Closes a floor robot's dust box, and is the grip by which the box is lifted out.

- Datum: x to the rear from the robot's axis, z up from its sole.
- Box rim at z 54.4: x -52 to 16, y ±68, corner radii 24 in front and 6 behind, walls 1.6 thick, tapering inward 1° going down.
- Front and rear walls each have a window centred on y 0, 14 wide, from z 50.4 to 52.6. These walls can spring.
- A lid lies above at z 56.
- A filter frame stands across the box at x -3.3 to 0.5 and reaches z 54.35. Above z 51 it spans y ±64.6.
- A dust chimney ends at z 36.
- The full box weighs about 1 N. A hand must be able to pull the cover off with less than 20 N.
- Fine dust and hair; 200,000 needed yearly.

Only 1.6 mm lies between rim and lid, so the plate is 1.6 thick and any grip has to go downward. Two finger wells, each 24 x 24 and 12 deep, leave a bridge 10 mm wide to pinch. Their undersides end at z 42.4, above the chimney, and they stay in front of the filter. A pinching thumb lies with its breadth along x, and a man's is about 22 wide, so the wells are 24 that way at the mouth and 23.2 at the floor. In a well of 16, 6 less than the thumb, only its tip would get a hold. The wells' walls reach x -8.4, which is 5.1 clear of the filter.

A skirt 1.2 thick centres the cover inside the walls with 0.2 of play a side. It is 3 mm deep, and its inner face clears the filter frame. At the two windows it deepens to 5 mm in tongues 20 wide, which close the openings against dust. Each tongue carries a barb 13 wide that reaches 0.6 into the window. The barb's back is a ramp, so a pull springs the box's walls apart. I expect about 12 N, well over the box's weight, to be confirmed on first mouldings.

It is moulded in ABS, with two slides to free the barbs.

CAD program (CadQuery, mm):

```python
"""Dust box cover."""

from math import radians, tan
import cadquery as cq

WALL, THIN, RIB = 2.0, 1.6, 1.2
DRAFT = 1.0
PLAY = 0.2  # a side, between mouldings that are put together by hand
TOP = 58
DECK = TOP - WALL
CATCH_BACK = 55  # slope of the barbs' backs, in degrees from the pull
BIN_FRONT = -52
BIN_BACK = 16
BIN_Y = 68
BIN_Z1 = DECK - THIN
BIN = ((BIN_FRONT + BIN_BACK) / 2, 0, BIN_BACK - BIN_FRONT, 2 * BIN_Y, 24, 6)
LATCH_W, LATCH_H, LATCH_Z, LATCH_BARB = 14, 2.2, BIN_Z1 - 1.8, 0.6  # windows in the box's long walls, which spring over the cover's barbs


def lean(height, angle=DRAFT):
    return height * tan(radians(angle))


def plan(outline, grow=0):
    """A rectangle (x, y, length, width, front radius, back radius), moved outward by grow."""
    x, y, length, width, front, back = outline
    sketch = cq.Sketch().push([(x, y)]).rect(length + 2 * grow, width + 2 * grow).reset()
    if front:
        sketch = sketch.vertices("<X").fillet(front + grow).reset()
    if back:
        sketch = sketch.vertices(">X").fillet(back + grow).reset()
    return sketch


def prism(outline, z0, z1, draft=DRAFT, grow=0):
    """The outline at z0, carried to z1 and narrowing by the draft on the way."""
    end = plan(outline, grow - lean(abs(z1 - z0), draft))
    return (
        cq.Workplane("XY", origin=(0, 0, z0))
        .placeSketch(plan(outline, grow), end.moved(cq.Location((0, 0, z1 - z0))))
        .loft(ruled=True)
    )


def bin_outline(z):
    """How far the drafted wall of the dust box stands out at height z."""
    return -lean(BIN_Z1 - z)


def latch_wall(side):
    """The inside of the box's rear (1) or front (-1) wall at the top of its window."""
    return (BIN_BACK if side > 0 else BIN_FRONT) + side * (bin_outline(LATCH_Z) - THIN)


LATCH_CREST = LATCH_Z - 0.05 - LATCH_BARB / tan(radians(CATCH_BACK))

tongue, foot = LATCH_Z - LATCH_H - 1, -PLAY - 0.2
barb = [
    (foot, LATCH_CREST - 2),
    (LATCH_BARB, LATCH_CREST - 0.3),
    (LATCH_BARB, LATCH_CREST),
    (foot, LATCH_CREST + lean(LATCH_BARB - foot, 90 - CATCH_BACK)),
]

cover = (
    prism(BIN, BIN_Z1, DECK, 0)
    .union(prism(BIN, BIN_Z1, tongue, grow=-THIN - PLAY))
    .cut(prism(BIN, tongue, BIN_Z1, grow=-THIN - PLAY - RIB))
)
for side in (1, -1):
    # leaves two tongues, which close the windows
    gap = (0, side * (BIN_Y + LATCH_W / 2 + 3), 4 * BIN_Y, 2 * BIN_Y, 0, 0)
    cover = cover.cut(prism(gap, tongue, BIN_Z1 - 3))
    cover = cover.union(
        cq.Workplane("XZ")
        .polyline([(latch_wall(side) + side * u, z) for u, z in barb])
        .close()
        .extrude(LATCH_W / 2 - 0.5, both=True)
    )
    grip = (-22, side * 17, 24, 24, 6, 6)  # finger wells, which take a thumb's breadth along x
    cover = cover.union(prism(grip, BIN_Z1, DECK - 12 - THIN, 2, THIN))
    cover = cover.cut(prism(grip, DECK, DECK - 12, 2))

result = cover
```
